Design the compound gear that takes the drive from a motor's pinion and halves its speed again in the next mesh. z = 0 is the flange that it rests on, 1.6 across; its axle is a 1.0 mm steel pin.

- Driven by: PA6 pinion, 9 teeth, module 0.25, 20°, shift +0.4, 5.24 mm away, toothed from z = -0.5 to 5.0. Ratio 32:9.
- Drives: PA6 wheel, 22 teeth, module 0.33, shift -0.5, tip radius 3.84, 5.48 mm away, from z = 1.8 to 3.3. Ratio 2:1. Above that wheel its hub is 2.1 across.
- Ceiling: a plate at z = 5.6. Leave 0.2 of end play.

It turns at 269 rpm with 1.9 mN m, and sees 5.2 when the output is forced. It is greased, and reaches about 75 °C. 2,000,000 a year.

Both mating gears are PA6, so I mould this one in acetal: unlike plastics wear less on each other, and acetal hardly swells in damp.

The driven wheel is bigger than the gap beside the next wheel, so it has to pass over it. I put the 32-tooth wheel on top, from z = 3.6 to 4.8, 0.3 above the 22-tooth wheel, with the pinion pointing down. Its tip radius is 4.28, which misses the next gear's hub by 0.16.

The pinion has 11 teeth of module 0.33, shifted by +0.5 for thicker roots. It runs from 1.6 to 3.6, past both faces of its mate. The wheel's teeth have a long addendum, 1.15 modules, so they stay in mesh when the axles' play opens.

A 3 mm hub fills the height to 5.4 and leaves the 0.2 of play. The bore is 1.05. Round the 1.6 thrust face a 0.1 recess keeps the gate marks off the flange.

The model, in CadQuery:

```python
"""First gear."""

from math import acos, cos, degrees, pi, radians, sin, tan
import cadquery as cq

SMALL_LEAD_IN = 0.1
CAN_H = 19
CAN_T = 0.7
FOIL_T = 0.1
FRONT_T = 0.8
POLE_T = 0.6
BAY_H = 4.6
GEAR_PLATE_T = 0.6
PIN_D = 1
PIN_PLAY = 0.05  # pushed apart through all their play, the gears keep a contact ratio of 1.15 or more
PIN_FLANGE_D = 1.6
PIN_FLANGE_H = 0.3
PRESSURE_ANGLE = 20
WHEEL_ADDENDUM = 1.15  # modules; long teeth stay in mesh over the play of the pins
FIRST_WHEEL = (0.25, 32, -0.05)
FIRST_PINION = (0.33, 11, 0.5)
END_PLAY = 0.2
FIRST_HUB_D = 3
SECOND_FACE = (1.8, 3.3)
FIRST_FACE = (3.6, 4.8)
DISH_DEEP, DISH_RIM = 0.2, 0.8
GATE_RECESS = 0.1
CAN_Z = FOIL_T
FACE_Z = CAN_Z + CAN_H
FRONT_Z = FACE_Z - FRONT_T
MIDDLE_Z = CAN_Z + CAN_T + BAY_H + POLE_T
BOBBIN_END = POLE_T + BAY_H
GEAR_PLATE_Z = MIDDLE_Z + BOBBIN_END + POLE_T
GEAR_Z = GEAR_PLATE_Z + GEAR_PLATE_T + PIN_FLANGE_H
GEAR_L = FRONT_Z - END_PLAY - GEAR_Z


def polar(radius, angle):
    return radius * cos(radians(angle)), radius * sin(radians(angle))


def root_and_tip(gear, addendum=1):
    module, count, shift = gear
    return module * (count / 2 + shift - 1.25), module * (count / 2 + shift + addendum)


def teeth(gear, z, addendum=1):
    """Outline of an involute spur gear with rounded roots, a tooth on +x."""
    module, count, shift = gear
    alpha = radians(PRESSURE_ANGLE)
    base = module * count / 2 * cos(alpha)
    root, tip = root_and_tip(gear, addendum)

    def half_angle(r):
        roll = acos(min(base / r, 1))
        return degrees((pi / 2 + 2 * shift * tan(alpha)) / count + tan(alpha) - alpha - tan(roll) + roll)

    clear = root + 0.25 * module
    start = max(base, clear)
    radii = [start + (tip - start) * f for f in (0, 0.15, 0.4, 0.7, 1)]
    foot, pitch = half_angle(start), 360 / count
    outline = cq.Workplane("XY", origin=(0, 0, z)).moveTo(*polar(clear, -foot))
    for at in (k * pitch for k in range(count)):
        rising = [polar(r, at - half_angle(r)) for r in radii]
        falling = [polar(r, at + half_angle(r)) for r in reversed(radii)]
        if clear < base:
            outline = outline.lineTo(*rising[0])
        outline = (
            outline.spline(rising[1:], includeCurrent=True)
            .threePointArc(polar(tip, at), falling[0])
            .spline(falling[1:], includeCurrent=True)
        )
        if clear < base:
            outline = outline.lineTo(*polar(clear, at + foot))
        outline = outline.threePointArc(polar(root, at + pitch / 2), polar(clear, at + pitch - foot))
    return outline.close()


wheel = FIRST_WHEEL
face = FIRST_FACE
pinion = FIRST_PINION
pinion_face = (SECOND_FACE[0] - END_PLAY, FIRST_FACE[0])
hub_d = FIRST_HUB_D

rim = root_and_tip(wheel)[0] - DISH_RIM
inner = hub_d / 2 + DISH_DEEP
dish = (
    cq.Workplane("XZ")
    .moveTo((inner + rim) / 2, face[1])
    .slot2D(rim - inner, 2 * DISH_DEEP)
    .revolve(360, (0, 0, 0), (0, 1, 0))
)
gear = (
    teeth(wheel, face[0], WHEEL_ADDENDUM)
    .extrude(face[1] - face[0])
    .cut(dish)
    .union(teeth(pinion, pinion_face[0]).extrude(pinion_face[1] - pinion_face[0]))
    .union(cq.Workplane("XY").circle(hub_d / 2).extrude(GEAR_L))
)
# Round the lower thrust face, a recess for the gates
gear = gear.cut(cq.Workplane("XY").circle(rim).circle(PIN_FLANGE_D / 2).extrude(GATE_RECESS))
bore = (PIN_D + PIN_PLAY) / 2
gear = gear.cut(cq.Workplane("XY").circle(bore).extrude(GEAR_L))
gear = gear.faces("<Z").edges(cq.selectors.RadiusNthSelector(0)).chamfer(SMALL_LEAD_IN)

result = gear
```
